Hall sensors under a motor's driver board read a small ring magnet on the shaft. This part carries that magnet. Heights count from the washer at the rotor's rear end.

- The shaft is ground to 5 mm and turns at up to 6,000 rpm.
- The magnet is 18 mm outside, 7 mm inside and 2.5 mm thick. Its rear face must be at 8.0 mm, 2 mm short of the board.
- The board lies from 10.0 to 11.6 mm and has an 8.4 mm hole.
- A spacer of 7 mm outside diameter starts at 12.8 mm and needs a stop there.
- The magnet must not turn on the shaft, since its angle times the driver.
- It must not lose field into its carrier.

50,000 a year are wanted.

Brass does not draw off the magnet's field, and C360 turns quickly from bar, so the hub is one turned bush with a step.

The large end is 9.6 mm across and 5.5 mm long. Its shoulder puts the magnet's rear face at 8.0 mm. The neck is 6.88 mm, which leaves 0.06 mm a side for glue in the magnet's bore.

The neck then runs on through the board, with 0.76 mm of air round it, and ends at 12.8 mm as the spacer's stop. One piece thus sets both the magnet's and the spacer's place.

The bore is 4.99 mm for a 0.01 mm press fit, which fixes the magnet's angle. The neck's wall is 0.94 mm, and the fit puts a hoop stress of about 160 MPa into it. Chamfers of 0.2 mm at both ends lead the shaft in.

CAD program (CadQuery, mm):

```python
"""Sensor hub."""

import cadquery as cq

CAN_L = 66
CAN_T = 1.2  # strip thickness
PILOT_H = 5
CAP_T = 1
CAP_RECESS = 1.2
BOSS_H = 5.7
SHEETS = 56  # each stack is gauged, and a sheet more or less brings it within 0.25 of its length
SHEET_T = 0.5
STACK_L = SHEETS * SHEET_T
STACK_Z = 12
BOARD_Z = 51
SHAFT_D = 5  # ground to k5, so that the inner rings are tight
GLUE_GAP = 0.12
END_WASHER_T = 1
SPACER_D = 7  # bears on the inner ring only
SHAFT_PRESS = 0.01  # interference of the core, the hub and the collar: hoop stresses of 170, 160 and 310 MPa
BREAK = 0.2  # chamfer of small turned pieces
HUB_D = 9.6
SENSOR_MAGNET_L = 2.5
SENSOR_GAP = 2  # to the board; the Hall latches take 1.2 of it, and see 40 mT or more
BEARING_W = 5
WAVE_GAP = 0.5  # fitted height
SHIM_T = 0.4  # in the cap, behind the wave washer; gauged just before closing, from 0.1 to 0.7 in tenths, it sets the fitted height
STACK_END_Z = STACK_Z + STACK_L
CAP_Z = CAN_L - CAP_RECESS
FRONT_BEARING_Z = CAN_T - PILOT_H
SHIM_Z = CAP_Z + BOSS_H - CAP_T - SHIM_T
REAR_BEARING_Z = SHIM_Z - WAVE_GAP - BEARING_W
SPACER_L = STACK_Z - END_WASHER_T - FRONT_BEARING_Z - BEARING_W
HUB_Z = STACK_END_Z + END_WASHER_T
HUB_L = REAR_BEARING_Z - SPACER_L - HUB_Z
SENSOR_MAGNET_Z = BOARD_Z - SENSOR_GAP - SENSOR_MAGNET_L
HUB_SIZES = (HUB_D, SENSOR_MAGNET_Z - HUB_Z, SPACER_D - GLUE_GAP, HUB_L)


def stepped_bush(large, large_l, small, length):
    """A turned bush that is pressed on the shaft, its large end on z = 0."""
    return (
        cq.Workplane("XY")
        .circle(large / 2)
        .extrude(large_l)
        .faces(">Z")
        .workplane()
        .circle(small / 2)
        .extrude(length - large_l)
        .faces(">Z")
        .workplane()
        .hole(SHAFT_D - SHAFT_PRESS)
        .faces("<Z or >Z")
        .edges()
        .chamfer(BREAK)
    )


result = stepped_bush(*HUB_SIZES)
```
